This part of a pair of swimming goggles joins two rigid eye cups, seals them to the face and carries the strap's pull across the nose. Datum: mid-nose, level with the windows' front; x sideways, y toward the face, z up. Both sides mirror.

- Cup rim through (x,z): (41.5,-17) (56,-15) (67.5,-7) (70.5,2) (68,11) (57.5,16) (44,17) (31.5,14.5) (22,10) (18.5,3) (22,-6) (30.5,-14).
- Flange round it: 1.7 mm out, 1.6 mm thick, front at y=4+(x-22)²/106. Its back also runs 1.6 mm inward of the rim, across the end of the cup's wall. Ahead, the wall leans in to a flat window at x=19 to 67.5, z=±16.5.
- Nose hook, 7 mm high about z=2: tab y 3.7–5.7; stem x 13.1–14.8, forward to y=-0.1; barb to x=16.4, 1.7 mm thick.
- Pull per cup: 8 N worn, 40 N abuse.
- Watertight to 1 m; nothing hard on the eye sockets.
- Chlorine, seawater, sun, 60 °C.
- 300,000 a year.

Sealing on skin and stretching over a flange both call for a soft rubber that keeps its spring at 60 °C: clear silicone, 40 Shore A, compression moulded. It strips off the mould's undercuts.

Each ring has a groove 1.3 mm wide for the 1.6 mm flange, with its floor 0.5 mm short, so it grips all round. A 0.4 mm bead on the rear wall presses 0.55 mm into the flange. It runs on the eye's side of the hook's pocket and stops water that follows the hook.

The pocket is 0.15 mm tight and opens in front round the barb. The strip between pocket and cup takes the pull. At 40 N its corners stretch close to the material's limit, so samples must be pulled.

The bridge is 9 x 4 mm at its waist, about 34 mm²: 1.2 MPa at 40 N, yet it bends to the face. Behind each ring a lip 7 mm deep thins to 0.8 mm and rolls into the socket.

CAD program (FreeCAD, mm):

```python
"""Frame."""

import math
import FreeCAD as App
import Part
from FreeCAD import Vector

window_outline = [(41.5, -16.5), (54.5, -14), (64, -7), (67.5, 3), (64.5, 10.5), (56, 15), (44, 16.5), (32, 14), (22.5, 9.5), (19, 3), (22.5, -5.5), (31, -13.5)]
rim_outline = [(41.5, -17), (56, -15), (67.5, -7), (70.5, 2), (68, 11), (57.5, 16), (44, 17), (31.5, 14.5), (22, 10), (18.5, 3), (22, -6), (30.5, -14)]
lip_outline = [(41, -21), (57, -18.5), (68.5, -9), (72, 2), (68, 13), (57, 20), (41, 21.5), (25, 20.5), (12.5, 14), (7, 1.5), (12.5, -10.5), (24, -18)]
wrap_x, wrap_r = 22, 53  # the rims curve back round the face from wrap_x, at first with this radius
axis_z = 2  # height of the nose hooks and their pockets
draft = 1.5
flange_y, flange_t, flange_out = 4, 1.6, 1.7
flange_back = flange_y + flange_t
barb_x, barb_w, hook_h, hook_tip = 16.4, 1.6, 7, -0.1  # the hook's barb shows at the front of the bridge
hook_t, barb_t, hook_r = 1.7, 1.7, 0.5
hook_x = barb_x - barb_w - hook_t  # the nose side of its stem
tab_front, tab_back, tab_root = 3.7, 5.7, 24
bridge_rows = [(0, -1.5, 2.5, 3, 4.5, 1.4), (7, -1.1, 3.6, 3, 4.9, 1.5), (12, -0.4, 6.4, 2.5, 6.2, 1.9),
               (16, 0.3, 8, 2.2, 8.5, 2.5), (20, 1.1, 8.2, 1.4, 11.4, 2.8), (24, 2.2, 7.4, 0.8, 13.4, 2.4)]
ring_loops = [(0, -2, 0.7), (0, 0.2, 0.7), (0, 1.9, 1.3), (0, 3, 2.6), (0, 3.3, 4.6), (0, 3.1, 6.8), (0, 2.3, 8.6), (0, 0.6, 9.4)]
lip_outer_loops = [(0.3, 0.3, 12.8), (1, 0, 16)]
lip_inner_loops = [(1, -0.7, 16.4), (0.3, -0.8, 13.6), (0, -2, 8.5)]
bore_out = -1.3
stretch, grip = 0.5, 0.15  # the ring is 2% short of the cup, and its groove is tight on both faces of the flange
bead_w, bead_h = 1.2, 0.4  # the seal: a bead that presses on the flange's back all round, between the hook's pocket and the eye
pocket_grip = 0.15  # the pocket is tight all round the hook
mouth_x, mouth_w, mouth_h, mouth_y = 15.2, 2.9, 7.2, 0.7  # where the pocket opens round the barb


def wrap(x):
    return (x - wrap_x) ** 2 / (2 * wrap_r)


def spline(points, start, end):
    """A smooth cubic edge through points one unit of parameter apart, with the given derivatives at its ends."""
    first, last = points[0] + start / 3, points[-1] - end / 3
    # tridiagonal equations for the inner poles
    diagonal = [3.5] + [4.0] * (len(points) - 4) + [3.5]
    right = [point * 6 for point in points[1:-1]]
    right[0] = right[0] - first * 1.5
    right[-1] = right[-1] - last * 1.5
    for k in range(1, len(right)):
        right[k] = right[k] - right[k - 1] / diagonal[k - 1]
        diagonal[k] -= 1 / diagonal[k - 1]
    inner = [right[-1] / diagonal[-1]]
    for k in range(len(right) - 2, -1, -1):
        inner = [(right[k] - inner[0]) / diagonal[k]] + inner
    poles = [points[0], first] + inner + [last, points[-1]]
    mults = [4] + [1] * (len(points) - 2) + [4]
    knots = [float(k) for k in range(len(points))]
    curve = Part.BSplineCurve()
    curve.buildFromPolesMultsKnots(poles, mults, knots, False, 3)
    return curve.toShape()


def loop(blend, out, y):
    """A closed line round the eye, moved outward by out and back by y. blend: -1 the flat window, 0 the rim, 1 the lip's edge."""
    other = window_outline if blend < 0 else lip_outline
    base = [Vector(x, 0, z) * (1 - abs(blend)) + Vector(u, 0, w) * abs(blend) for (x, z), (u, w) in zip(rim_outline, other)]
    points = []
    for before, point, after in zip(base[-1:] + base, base, base[1:] + base[:1]):
        point = point + Vector(0, 1, 0).cross(after - before).normalize() * out
        points.append(point + Vector(0, y + wrap(point.x) * min(1 + blend, 1), 0))
    low, high = ((points[k + 1] - points[k - 1]) * 0.5 for k in (0, 6))
    return Part.Wire([spline(points[:7], low, high), spline(points[6:] + points[:1], high, low)])


def skin(*bands):
    """A solid lofted through bands of loops, each going on from the one before; it closes on itself or with two flat ends."""
    runs = [[loop(*row) for row in run] for run in (bands[0], *([a[-1], *b] for a, b in zip(bands, bands[1:])))]
    # only the sides of each loft, without its flat caps
    faces = [face for run in runs for face in Part.makeLoft(run, False, False, False, 8).Faces]
    if bands[0][0] != bands[-1][-1]:
        faces += [Part.Face(runs[0][0]), Part.Face(runs[-1][-1])]
    shell = Part.makeCompound(faces)
    shell.sewShape()
    solid = Part.makeSolid(shell.Shells[0])
    if not solid.isValid():
        solid.fix(1e-7, 1e-7, 1e-7)
    return solid


def rounded(corners, radius):
    """A closed polygon with all its corners rounded."""
    arcs = []
    for before, corner, after in zip(corners[-1:] + corners, corners, corners[1:] + corners[:1]):
        to_before = (before - corner).normalize()
        to_after = (after - corner).normalize()
        half_angle = to_before.getAngle(to_after) / 2
        trim = radius / math.tan(half_angle)
        middle = (to_before + to_after).normalize() * (radius / math.sin(half_angle) - radius)
        arcs.append((corner + to_before * trim, corner + middle, corner + to_after * trim))
    edges = []
    for arc, following in zip(arcs, arcs[1:] + arcs[:1]):
        edges.append(Part.Arc(*arc).toShape())
        edges.append(Part.LineSegment(arc[2], following[0]).toShape())
    return Part.Wire(edges)


def wing(rows):
    """A body lofted along x through rounded sections, with draft toward the front."""
    sections = []
    for x, front, back, z, half, radius in rows:
        narrow = half - (back - front) * math.tan(math.radians(draft))
        corners = [(front, z - narrow), (back, z - half), (back, z + half), (front, z + narrow)]
        sections.append(rounded([Vector(x, *corner) for corner in corners], radius))
    return Part.makeLoft(sections, True, False, False, 8)


def hook(inset=0):
    """The tab at the nose end of the flange, its stem turned forward and its barb back toward the cup; with an inset, its pocket in the bridge."""
    stem, under_barb = hook_x + hook_t, hook_tip + barb_t
    bottom = axis_z - hook_h / 2 + inset
    points = [(hook_x, tab_back), (hook_x + 0.1, hook_tip + 0.7 * barb_t), (stem, hook_tip), (barb_x, hook_tip), (barb_x, under_barb),
              (stem, under_barb), (stem, tab_front), (tab_root, tab_front), (barb_x + 1, tab_back)]
    side = Part.Face(rounded([Vector(x, y, bottom) for x, y in points], 1.4 * hook_r))
    if inset:
        side = side.makeOffset2D(-inset)
    body = side.extrude(Vector(0, 0, hook_h - 2 * inset))
    edges = [edge for face in body.Faces if abs(face.normalAt(0, 0).z) > 0.99 for edge in face.Edges]
    return body.makeFillet(hook_r - inset, edges)


def mirrored(shape):
    return shape.mirror(Vector(0, 0, 0), Vector(1, 0, 0))


ring = skin(ring_loops, lip_outer_loops, lip_inner_loops[:1], lip_inner_loops[1:], ring_loops[:1])
front, back, bottom = flange_y + grip, flange_back - grip, flange_out - stretch
seat = skin([(-1, -stretch, -1), (0, -stretch, front)],  # round the cup's wall
            [(0, bottom, front)], [(0, bottom, back)], [(0, bore_out + bead_w, back)],  # groove
            [(0, bore_out + bead_w / 2, back - bead_h), (0, bore_out, back)],  # bead
            [(0, bore_out, 18)], [(-1, -5, 50)])  # opening for the eye

frame = wing([(-x, *row) for x, *row in bridge_rows[:0:-1]] + bridge_rows)
frame = frame.fuse(ring).fuse(mirrored(ring))

left, right = mouth_x - mouth_w / 2, mouth_x + mouth_w / 2
low, high = axis_z - mouth_h / 2, axis_z + mouth_h / 2
corners = [Vector(x, mouth_y, z) for x, z in ((left, low), (right, low), (right, high), (left, high))]
mouth = Part.Face(rounded(corners, hook_r)).extrude(Vector(0, -3, 0))

for tool in (seat, hook(pocket_grip), mouth):
    frame = frame.cut(tool).cut(mirrored(tool))

result = frame
Part.show(result)
```
